A control box with its top 88 mm above the bench has a doorway in one wall, 172 mm wide and open at the bottom, with its top edge 80 mm above the bench. The part closes this doorway and carries the circuit board, so that both come out together for service. From the doorway's centre line and the bench, M5 nuts sit in the wall at ±96 mm, 18 and 72 mm up. The board is 164 x 70 mm, its lower edge 8 mm up, with six M3 fixing points at -78, 0 and 78 mm, 12 and 74 mm up. The wall is flat up to 86 mm, and the box's rim hangs 4 mm above the bench. Teachers handle the part; ten are made a year.

The load is only a light board, so a flat plate of 1 mm DC01 sheet is enough, and laser cutting needs no tool at ten a year. It is 210 mm wide and runs from 4 to 85 mm above the bench. That laps the doorway by 19 mm at each side and 5 mm at the top, keeps level with the box's rim and stays below the bend at 86.

Four 6.6 mm holes give the M5 screws 0.8 mm of play all round, so the panel finds the nuts in a folded wall. Six 4.2 mm holes take pressed standoffs, and paint is masked there to keep the fit. The corners have a 2 mm radius. The outer edge gets a 0.25 mm chamfer all round on both faces, because a hand pulls the panel out by it. A chamfer on the front face alone would leave the back edge sharp, which the fingers hook behind and hold once the panel is out.

CAD program (build123d, mm):

```python
"""Board panel, lying flat: x runs from the doorway's centre line, y is the height above the bench, and the outer face is z = 1."""

from build123d import *

SHEET = 1
CLEAR = {3: 3.4, 4: 4.5, 5: 5.5, 6: 6.6}
CORNER = 2
EDGE_BREAK = 0.25                        # cut edges that a hand meets, on pieces too large for the tumbler
PAD_HEIGHT = 3
PLATFORM_LIFT = PAD_HEIGHT + 1
BOARD_SIZE = (164, 70)
BOARD_Z = 8
BOARD_HOLE_IN = 4
DOOR_WIDTH = 210
DOOR_TOP = 85
DOOR_SCREWS = [(s * 96, z) for s in (-1, 1) for z in (18, 72)]
BOARD_HOLES = [(x, y) for x in (BOARD_HOLE_IN, BOARD_SIZE[0] / 2, BOARD_SIZE[0] - BOARD_HOLE_IN) for y in (BOARD_HOLE_IN, BOARD_SIZE[1] - BOARD_HOLE_IN)]
STANDOFF_HOLE = 4.2
DOOR_HOLES = [*((y, z, CLEAR[6]) for y, z in DOOR_SCREWS), *((x - BOARD_SIZE[0] / 2, BOARD_Z + y, STANDOFF_HOLE) for x, y in BOARD_HOLES)]


def break_outline(*faces):
    chamfer([edge for face in faces for edge in face.outer_wire().edges()], EDGE_BREAK)


with BuildPart() as panel:
    with BuildSketch():
        with Locations((0, PLATFORM_LIFT)):
            RectangleRounded(DOOR_WIDTH, DOOR_TOP - PLATFORM_LIFT, CORNER, align=(Align.CENTER, Align.MIN))
        for y, z, d in DOOR_HOLES:
            with Locations((y, z)):
                Circle(d / 2, mode=Mode.SUBTRACT)
    extrude(amount=SHEET)
    break_outline(*panel.faces().filter_by(Axis.Z))  # front and back: the fingers hook behind the panel

result = panel.part
```
